- The fixed stop for a robot's upper arm. Urethane buffers on the arm's hub run into it at either end of the travel.
- It stands out square from a 20 mm steel plate, whose hole is cut to suit. The plate's back lies against a larger plate.
- Position: 200 mm from the shoulder axis. One buffer's push passes the axis at 199 mm, the other's at 177 mm.
- The buffers are 20 mm wide and pass 25 to 45 mm in front of the plate.
- Load: the motor's peak and the arm's weight together, 5,300 N m about the axis, from either side.
- Needed: 150 a year. It is never replaced.

At the shorter lever of 177 mm, 5,300 N m is a push of 30 kN, and it lands about 34 mm in front of the plate. On a 40 mm round the stress at the plate's face is 30,000 x 34 / 6,283 = 162 MPa, well inside S355. At 30 mm it would be 385 MPa, past the steel's yield.

Round suits both buffers, since they come from opposite sides and at different angles.

The length is 62: 19 in the plate and 43 in front, which covers 18 of the buffer's 20 mm. Stopping 1 mm short of the plate's back keeps the pin from holding it off its neighbour.

The buffers touch only the side, as rolled, and the ends do nothing. So it is sawn from bar, without chamfers or turning, and welded in.

The part in CadQuery (millimetres):

```python
"""Stop pin."""

import cadquery as cq

STOP_PIN_D = 40
STOP_PIN_L = 62

result = cq.Workplane("XY").circle(STOP_PIN_D / 2).extrude(STOP_PIN_L)
```
